This part closes the top of a mains-powered generator cabinet and comes off for service. Datum: x and y from the cabinet's middle, z from the ground, in mm.

- It rests at z 418.8 on two side rails, whose outer faces are at x ±103.8 and whose top legs reach 20 inward.
- The front and rear panels, at y ±230, end in flanges at the same height, with a 3.2 outer bend radius.
- M4 nuts sit in the rails at z 403, y ±62 and ±186.
- The side covers below end at z 391.5.
- A safety switch's plunger, at x 79.8, y 155, must be held down to z 418.8 while the part is on.
- The part must be earthed through its screws.
- A 1.5 kg torch may be laid on it lengthwise, resting on 160 of its length.
- IP20, factory hall, -10 to 50 °C.
- Yearly need: 500.

Screws from the side call for skirts on the two long edges only; at front and rear the panels' own flanges close the gap. So the lid is a shallow channel with two folds, laser cut from 1.21 mm DC01 steel and powder coated. The screw seats are masked, because the screws earth it.

The inside is 208.2 mm wide over a 207.6 mm frame, which leaves 0.3 mm a side for coat and scatter. The holes are 5 mm for M4 screws for the same reason. The skirts are 28 mm deep and stop 0.5 mm above the side covers.

At 453 mm long, each end lies 3.5 mm inside the panel face, on the flat of the flange and clear of its 3.2 mm bend.

The top has no openings, so it presses the switch wherever the plunger meets it. The torch's 15 N over the 168 mm between the rails gives 15 × 168/4 = 630 N mm. A strip 160 mm long has 39 mm³, hence 16 MPa.

The part in OpenSCAD (millimetres):

```openscad
// Lid.

$fn = 96;

WIDTH = 210;
HEIGHT = 420;
SHEET = 1.21;
BEND_R = 2;
LID_PLAY = 0.3;
FRAME_HOLE = 5;
COVER_L = 453;
SKIRT = 28;
COVER_SCREW_PITCH = 124;
LID_SCREW_Z = 403;
SCREW_ROW = [for (k = [0 : 3]) (k - 1.5) * COVER_SCREW_PITCH];

half = WIDTH / 2 + LID_PLAY;
eps = 0.01;

// A rectangle about the y axis, from bottom to top, with its upper corners rounded.
module arch(half_width, bottom, top, r) {
    hull() {
        translate([-half_width, bottom])
            square([2 * half_width, top - r - bottom]);
        for (side = [-1, 1])
            translate([side * (half_width - r), top - r])
                circle(r);
    }
}

// The section of a folded sheet, open at the bottom.
module folded(t = SHEET, r = BEND_R) {
    difference() {
        arch(half, HEIGHT - SKIRT, HEIGHT, r + t);
        arch(half - t, HEIGHT - SKIRT - eps, HEIGHT - t, r);
    }
}

difference() {
    rotate([90, 0, 0])
        linear_extrude(height = COVER_L, center = true)
            folded();
    for (y = SCREW_ROW)
        translate([0, y, LID_SCREW_Z])
            rotate([0, 90, 0])
                cylinder(d = FRAME_HOLE, h = 2 * (half + eps), center = true);
}
```
